A hydraulic hose and an electric cable run side by side over the rising inner mast of a forklift, up one side of a pin and down the other. This wheel guides them.

The pin is ground steel, 24.95 in diameter, and the lugs on either side leave a gap of 32. Both lines hang with their centres 64 from the pin's axis. Measured from the middle of the gap, the 13 mm hose runs 6 outboard and the 8 mm cable 7 inboard. The hose may not bend tighter than a radius of 35. Each line is drawn taut with 100 N. A hood covers the top, 73 from the axis.

The wheel turns at about 15 rpm while the mast moves, all day for years, and nobody will grease it. The lines must not rub on each other or climb out when slack. Make 200 a year.

With no grease and soft lines, acetal is the natural choice: it slides dry on ground steel and doesn't wear the hose. The load is small. Two lines pulling 100 N on both sides give 400 N, and on a 25 × 30 bore that is 0.5 N/mm², so no separate bush is needed. The bore is 25.1.

Hose and cable each get a round groove of their own, 0.6 wider than the line and centred on the 64 radius, well above the hose's limit of 35. Between the grooves a 1.9 rib keeps the lines apart.

The rim is 140 across, which makes the hose groove 12.8 deep and leaves 3 to the hood. A slack hose can't climb out through that gap. At 30 wide, the wheel has 1 of play to each lug.

All of it is round, so it is turned from bar, grooved and parted off. At 200 a year a mould wouldn't pay.

The model, in CadQuery:

```python
"""Hose sheave."""

import cadquery as cq

PULLEY_W = 30
PIN_D = 25
SHEAVE_D, SHEAVE_BORE, HOSE_R = 140, PIN_D + 0.1, 64  # the mast hoses, SAE 100R18 DN6, may bend to a radius of 35
HOSE_D, MAST_CABLE_D, HOSE_SIDE, CABLE_SIDE, GROOVE_PLAY = 13, 8, 6, -7, 0.6  # each lies in a round groove of its own, so far outboard of the sheave's middle

SHEAVE_GROOVES = [(HOSE_SIDE, (HOSE_D + GROOVE_PLAY) / 2), (CABLE_SIDE, (MAST_CABLE_D + GROOVE_PLAY) / 2)]  # place and radius


def make_hose_sheave():
    rim, bore, half = SHEAVE_D / 2, SHEAVE_BORE / 2, PULLEY_W / 2
    side = [(bore, half - 0.5), (bore + 0.5, half), (rim, half)]
    sheave = (
        cq.Workplane("XZ")
        .polyline([*side, *[(r, -z) for r, z in reversed(side)]])
        .close()
        .revolve(360, (0, 0, 0), (0, 1, 0))
    )
    for z, r in SHEAVE_GROOVES:
        groove = (
            cq.Workplane("XZ")
            .moveTo(HOSE_R, z + r)
            .threePointArc((HOSE_R - r, z), (HOSE_R, z - r))
            .lineTo(rim + r, z - r)
            .lineTo(rim + r, z + r)
            .close()
            .revolve(360, (0, 0, 0), (0, 1, 0))
        )
        sheave = sheave.cut(groove)
    return sheave


result = make_hose_sheave()
```
